On a floating robot a flat leg is clamped against a 2 mm end plate by four M4 screws, which pass on into a 60 mm square gearhead, and the joint between leg and plate must keep muddy water out of a belt drive. Measured from the motor's axis, the screws stand at ±24.75 mm both ways, a 24 mm round pilot passes through the middle, and the plate runs on downward as a brace 52 mm wide that ends 83 mm below, its side edges folded toward the leg so that only 42 mm between the bends is flat; the leg is 44 mm wide there, and the tip of an M4 screw comes through it 45 mm below the axis and shifts 1 mm up or down when the belt is tensioned. Knocks of 400 N at the leg's foot, 130 mm below the axis, press it against the brace; the faces may stand at most 1 mm apart, the screws must keep their full torque, and 1,000 are needed a year.

A rubber sheet would seal but creep, the screws would slacken, and the leg would tilt the belt's pulleys. I use 0.5 mm aluminium gasket sheet, sold with a thin nitrile coat: the coat seals and the metal takes the clamping.

The head is 60 mm square, like the gearhead, with a 24.5 mm hole for the pilot and four of 4.5 mm for the screws. A tail 40 mm wide runs down to the end of the brace. Without it the leg would hang 0.5 mm clear of the brace and bend before it found support. A 7 mm hole in the tail leaves the moving screw tip free.

The outline is flat and the number small, so a laser cuts it and no die is needed.

The model, in build123d:

```python
"""Motor gasket. Between end plate and drive leg; it seals the belt's case, and its tail beds the leg on the plate's brace."""

from build123d import *

SCREW_Z = 45
BELT_CENTRES = 130
MOTOR_Z = SCREW_Z + BELT_CENTRES
M4_CLEAR = 4.5
GASKET_T = 0.5  # metal gasket sheet, sold with a thin coat of foamed nitrile on each face; it takes the screws' full torque
BRACE_Z = 92  # the brace's lower end, a height like MOTOR_Z
GEARHEAD = 60
MOTOR_PCD = 70
PILOT_D = 24
GASKET_TAIL_W = 40
TIP_CLEAR = 7
BELT_COVER = dict(top=BELT_CENTRES + 1, depth=30, screws=(33, 85))  # top: the centre of the upper round end
SIDES = (-1, 1)
MOTOR_SCREWS = [(i * MOTOR_PCD / 8 ** 0.5, j * MOTOR_PCD / 8 ** 0.5) for i in SIDES for j in SIDES]


def make_gearhead_gasket():
    """The gasket's head: the gearhead's outline, with holes for the pilot and the four screws."""
    with BuildPart() as gasket:
        with BuildSketch():
            RectangleRounded(GEARHEAD, GEARHEAD, 4)
            Circle(PILOT_D / 2 + 0.25, mode=Mode.SUBTRACT)
            with Locations(*MOTOR_SCREWS):
                Circle(M4_CLEAR / 2, mode=Mode.SUBTRACT)
        extrude(amount=GASKET_T)
    return gasket.part


with BuildPart() as gasket:
    add(make_gearhead_gasket())
    with BuildSketch():
        with Locations((0, -PILOT_D)):
            RectangleRounded(GASKET_TAIL_W, MOTOR_Z - PILOT_D - BRACE_Z, 4, align=(Align.CENTER, Align.MAX))
        with Locations((0, BELT_COVER["screws"][1] - BELT_CENTRES)):
            Circle(TIP_CLEAR / 2, mode=Mode.SUBTRACT)
    extrude(amount=GASKET_T)

result = gasket.part
```
